Two parallel chassis rails of a light electric vehicle are 170 mm apart, and need tying together at their undersides. Suspension pivots on their outer sides twist them under braking with 1.4 kN m each, mirrored left and right. Two ties stand 140 mm apart along the rails to take that twist, so each sees about 10 kN of pull or push. A 3 mm plastic undertray lies against the underside and is held there by two M4 × 8 screws, 60 mm either side of the middle. Nothing may hang below the rails. Expect stones and salt water; 300 a year.

The load is nearly pure tension or compression, 1.4 kN m / 0.14 m = 10 kN, so a flat bar is enough and a box would add nothing. I choose 60 × 6 mm steel. At a screw hole 56 × 6 mm remains, which gives 30 MPa. Over only 170 mm the bar is also far from buckling.

The 6 mm thickness serves the undertray too. An M4 × 8 screw passes 3 mm of plastic and finds 5 mm of thread, so no nuts are needed above it.

Each strut is sawn to 170 mm and tapped twice in a jig. It is welded between the rails, flush with their undersides, and powder coated with the frame, with its threads masked so that the screws still enter.

CAD program (build123d, mm):

```python
"""Rail strut."""

from build123d import *

Y = Vector(0, 1, 0)
Z = Vector(0, 0, 1)
BOTH = (1, -1)
UP = (Align.CENTER, Align.CENTER, Align.MIN)
RAIL = (50, 100, 3)
TIE = (60, 6)
RAIL_X = 110


def at(point, way=Z, across=None):
    """The place whose z axis points along way."""
    return Plane(origin=point, x_dir=across, z_dir=way).location


def rods(points, way, d, length, mode=Mode.ADD):
    with Locations(*[at(point, way) for point in points]):
        Cylinder(d / 2, length, align=UP, mode=mode)


def holes(points, way, d, depth):
    rods(points, way, d, depth, Mode.SUBTRACT)


def section(size):
    """A box section (width, height, wall), a flat bar (width, height) or a round bar (diameter,)."""
    with BuildSketch() as sketch:
        if len(size) == 3:
            w, h, wall = size
            RectangleRounded(w, h, 1.5 * wall)
            RectangleRounded(w - 2 * wall, h - 2 * wall, 0.5 * wall, mode=Mode.SUBTRACT)
        elif len(size) == 2:
            Rectangle(*size)
        else:
            Circle(size[0] / 2)
    return sketch.sketch


def length_of(size, length):
    """A sawn length along z, about its middle."""
    with BuildPart() as part:
        extrude(Plane.XY.offset(-length / 2) * section(size), length)
    return part.part


RAIL_GAP = 2 * RAIL_X - RAIL[0]
STRUT_SCREW_X = 60

with BuildPart() as part:
    add(length_of(TIE, RAIL_GAP))
    holes([(0, -TIE[1] / 2, s * STRUT_SCREW_X) for s in BOTH], Y, 4, TIE[1])

result = part.part
```
